A wrist joint's motor is to be built and tested outside its housing, then slid in as one unit. Design the body that holds it together; 600 a year.

Heights are from the joint's driven face; angles run anticlockwise from the housing's neck, seen from its cap. The housing offers a 36 mm bore through a web from z = 27 to 30.5, true to the gear; a 54 mm bore up to z = 52; and a face there with three M2.5 threads on a 62 mm circle, at 75°, 180° and 285°, inside a 69 mm bore. Screw heads on the web, on a 44 mm circle, reach z = 33.5.

You hold a stator of 50 mm diameter at z = 42 to 50, with windings 46.8 mm across from z = 38 to 54. The front bearing is 27 mm outside, at z = 31.5 to 35.5, kept by a plate with three M2 screws on 31.5 mm. A rear bearing carrier closes the top at z = 56.5, with three M2.5 screws of its own on the 62 mm circle, at 115°, 200° and 320°. A key that needs a 3.5 mm way must pass on a 64 mm circle, at 90° and 270°. Motor peak torque is 0.9 N m.

Bearing, stator and rear carrier must share one axis, so they all sit in one turned 6061 cup.

Its nose, 35.98 mm across, fits the web's bore with 0.02 mm of play and alone centres the motor on the gear. The body is 53.9 mm, with 0.1 mm of play, so it doesn't fight the nose.

The floor begins at z = 34, half a millimetre above the screw heads, and is 1.5 mm thick. The front bearing is sunk through it into the nose, which saves length. Above, a 48.6 mm bore gives the windings 0.9 mm all round and leaves a ledge on which the stator stands in its 50.05 mm seat. The wall there is 1.9 mm. The bond is hardly loaded: 0.9 N m at 25 mm over π × 50 × 8 mm² is 0.03 MPa.

The 67.6 mm flange is 4.5 mm thick. Three clearance holes fix the unit in the housing, and three M2.5 threads close it on the bench. Two 4 mm notches let the key pass.

CAD program (FreeCAD, mm):

```python
"""Small stator sleeve."""

import math
import FreeCAD as App
import Part
from FreeCAD import Vector


class SMALL:
    length = 101  # length over the cap
    m, pcd = 3, 64  # output interface
    nose, sleeve_d, flange_d = 36, 54, 67.6  # bores round the cartridge's nose and body; the cartridge's flange
    key_hole = 3.5  # ways for the key to the output screws
    web = 3.5  # the wall that the gear is screwed to
    brim, race, spline_w = 3.5, 12, 6  # size 14 gear
    motor_d, stack, winding = 50, 8, 16
    rim, floor, under_coil = 1.6, 1.5, 2.5
    bearing = (20, 27, 4)  # bore, outside, width
    retainer_pcd, retainer_m, retainer_screw = 31.5, 2, 6
    carrier_pcd, carrier_m = 62, 2.5


PLATE_T = 4.5  # output plate's flange
PILOT_FIT = 0.1
TRUE_FIT = 0.02
SEAT_BOND = 0.05
SLEEVE_T, CARRIER_SPIGOT, RETAINER_T = 4.5, 1.5, 2  # the stator sleeve's flange, the carrier's spigot in its mouth, the front bearing's retainer
CARRIER_ANGLES, CLOSING_ANGLES, RETAINER_ANGLES = (75, 180, 285), (115, 200, 320), (0, 120, 240)
KEY_ANGLES = (90, 270)

j = SMALL  # heights along a joint, each part on the one before
j.z_race = PLATE_T + j.brim
j.z_heads = j.z_race + j.race
j.z_spline = j.z_heads + 1
j.z_web = j.z_spline + j.spline_w
j.z_seat = j.z_web + j.web
j.z_floor = j.z_seat + j.m + 0.5
j.z_retainer = j.z_floor + j.floor
j.z_bearing = j.z_retainer - j.bearing[2]
j.z_leads = j.z_retainer + j.under_coil + j.winding
j.z_carrier = j.z_leads + 1 + CARRIER_SPIGOT
j.z_sleeve = j.z_carrier - SLEEVE_T
j.z_stack = j.z_leads - (j.winding + j.stack) / 2
j.lip_d = round(j.bearing[1] - 0.3 * (j.bearing[1] - j.bearing[0]), 1)  # meets the outer ring only
j.coil_room = j.motor_d - 2 * j.rim + 1.8

METRIC = {2: (0.4, 2.4, 3.8, 1.5), 2.5: (0.45, 2.9, 4.5, 2), 3: (0.5, 3.4, 5.5, 2.5), 4: (0.7, 4.5, 7, 3), 5: (0.8, 5.5, 8.5, 4), 6: (1, 6.6, 10, 5), 8: (1.25, 9, 13, 6)}


def sin(a):
    return math.sin(math.radians(a))


def cos(a):
    return math.cos(math.radians(a))


def corners(profile):
    """A half section of (diameter, z) corners, with a chamfer worked in where a corner has a third number."""
    out = []
    for k, (d, z, *size) in enumerate(profile):
        if not size:
            out.append((d, z))
            continue
        for other in (profile[k - 1], profile[(k + 1) % len(profile)]):
            share = size[0] / math.hypot((other[0] - d) / 2, other[1] - z)
            out.append((d + (other[0] - d) * share, z + (other[1] - z) * share))
    return out


def half_section(profile):
    points = [Vector(0, d / 2, z) for d, z in corners(profile)]
    return Part.Face(Part.makePolygon(points + [points[0]]))


def turned(profile):
    return half_section(profile).revolve(Vector(0, 0, 0), Vector(0, 0, 1), 360)


def tap_depths(m, screw_in):
    """Depth of full thread and of the tap drill, for a screw that goes in so far."""
    pitch = METRIC[m][0]
    return round(screw_in + 1.6 * pitch, 1), round(screw_in + 3.4 * pitch, 1)


def tapped_hole(m, screw_in):
    core, (thread, drilled) = m - METRIC[m][0], tap_depths(m, screw_in)
    return turned([(0, 0), (m, 0), (m, -thread), (core, -thread), (core, -drilled), (0, -drilled - 0.3 * core)])


def hole_circle(pcd, angles, z=0):
    return [Vector(pcd / 2 * cos(a), pcd / 2 * sin(a), z) for a in angles]


def stator_sleeve_profile(j):
    d, nose, bore, rim, seat = j.sleeve_d - PILOT_FIT, j.nose - TRUE_FIT, j.motor_d + SEAT_BOND, j.flange_d, j.bearing[1]
    return [(j.lip_d, j.z_web), (nose, j.z_web, 0.5), (nose, j.z_floor), (d, j.z_floor, 0.5), (d, j.z_sleeve), (rim, j.z_sleeve), (rim, j.z_carrier), (bore, j.z_carrier, 0.3),
            (bore, j.z_stack), (j.coil_room, j.z_stack), (j.coil_room, j.z_retainer), (seat, j.z_retainer, 0.3), (seat, j.z_bearing), (j.lip_d, j.z_bearing)]


def retainer_holes(j, z):
    return hole_circle(j.retainer_pcd, RETAINER_ANGLES, z)


def key_notches(j):
    """Angle, inner end and width of the notches by which the key passes the cartridge and the drive board."""
    return [(a, j.pcd / 2, math.ceil(j.key_hole)) for a in KEY_ANGLES]


def notch(a, r, width, height):
    h = width / 2
    start, end = Vector(r, h, 0), Vector(r, -h, 0)
    sides = Part.makePolygon([end, Vector(r + 10, -h, 0), Vector(r + 10, h, 0), start])
    inner_end = Part.Arc(start, Vector(r - h, 0, 0), end).toShape()
    plan = Part.Face(Part.Wire(sides.Edges + [inner_end]))
    return plan.extrude(Vector(0, 0, height)).rotated(Vector(0, 0, 0), Vector(0, 0, 1), a)


sleeve = turned(stator_sleeve_profile(j))

cuts = [Part.makeCylinder(METRIC[j.carrier_m][1] / 2, j.length, p) for p in hole_circle(j.carrier_pcd, CARRIER_ANGLES)]
cuts += [Part.makeCylinder(j.carrier_m / 2, j.length, p) for p in hole_circle(j.carrier_pcd, CLOSING_ANGLES)]
cuts += [tapped_hole(j.retainer_m, j.retainer_screw - RETAINER_T).translated(p) for p in retainer_holes(j, j.z_retainer)]
cuts += [notch(a, r, width, j.length) for a, r, width in key_notches(j)]

result = sleeve.cut(cuts)
Part.show(result)
```
